- This is the visible column of a small bench robot. It rises and sinks 160 mm through a lip wiper made for 90 mm, and holds the shoulder's two bearings.
- Datum: its lower end, z up along the axis.
- Bearings: 40 x 68 x 15 each. The lower lies from z = -3 to 12, so that it also centres the column in the plate below; the upper lies from 225 to 240.
- Plate below: six M4 screws from underneath, on radius 40.
- A cup of 76 diameter turns inside the top, from z = 241.5 upward.
- The arm's underside turns at z = 295.
- A shaft of up to 40 diameter runs through.
- Worst load: 120 N upward, 445 mm from the axis.
- Dry lab air, wiped clean by hand; white like the cabinet.
- Yearly need: 60.

Two bearings, 228 mm from middle to middle, must share one axis, and the outside must be round for the wiper. That makes it a turned part, from thick aluminium tube, 294 mm long. It ends 1 mm below the arm.

Outside 90 and bore 63.5 leave a wall of 13 mm. The load bends it with 120 N x 445 mm = 53 N m. Even with that moment over the full length, the tilt is 0.0001 rad, or 0.04 mm at the tool. The thick wall also gives the six M4 threads their room, between bearing seat and outside.

Each seat is 67.98, a light press for the outer ring, and ends at a shoulder. The lower one is only 12 deep, so the bearing stands 3 mm proud and serves as the pilot. Above the upper bearing the bore opens to 80, 2 mm clear of the turning cup. The wall there is 5 mm, but carries nothing. The powder coat leaves out the seats, the six threads and the lower end face, which must stand flat on the plate.

The model, in CadQuery:

```python
"""Column."""

import cadquery as cq

PITCH = {3: 0.5, 4: 0.7, 5: 0.8, 6: 1}  # ISO metric coarse
LEAD_IN = 0.5
B7008 = (40, 68, 15)
SEAT_7008 = 67.98
COLUMN_D = 90
COLUMN_TOP = 666
SEAT_TOP = 372
COLUMN_BORE, COLUMN_SCREWS, COLUMN_PILOT = 63.5, (40, 30, 360, 6), 3
HUB_Z = 612
HUB_D = 76


def tap(body, places, d, depth):
    """A blind thread up from the XY plane, with the tap drill's hole three pitches deeper."""
    pitch = PITCH[d]
    threads = cq.Workplane("XY").polarArray(*places).circle(d / 2).extrude(depth)
    drilled = cq.Workplane("XY").polarArray(*places).circle((d - pitch) / 2).extrude(depth + 3 * pitch)
    return body.cut(threads).cut(drilled)


length, outer, bearing, bore = COLUMN_TOP - SEAT_TOP, COLUMN_D / 2, SEAT_7008 / 2, COLUMN_BORE / 2
lower, upper, head = B7008[2] - COLUMN_PILOT, HUB_Z - SEAT_TOP, HUB_D / 2 + 2

column = (
    cq.Workplane("XZ")
    .polyline([
        (bearing, LEAD_IN), (bearing + LEAD_IN, 0),
        (outer - LEAD_IN, 0), (outer, LEAD_IN),
        (outer, length - LEAD_IN), (outer - LEAD_IN, length),
        (head + LEAD_IN, length), (head, length - LEAD_IN),
        (head, upper),
        (bearing + LEAD_IN, upper), (bearing, upper - LEAD_IN),
        (bearing, upper - B7008[2]), (bore, upper - B7008[2]),
        (bore, lower), (bearing, lower),
    ])
    .close()
    .revolve(360, (0, 0, 0), (0, 1, 0))
)
column = tap(column, COLUMN_SCREWS, 4, 9)

result = column
```
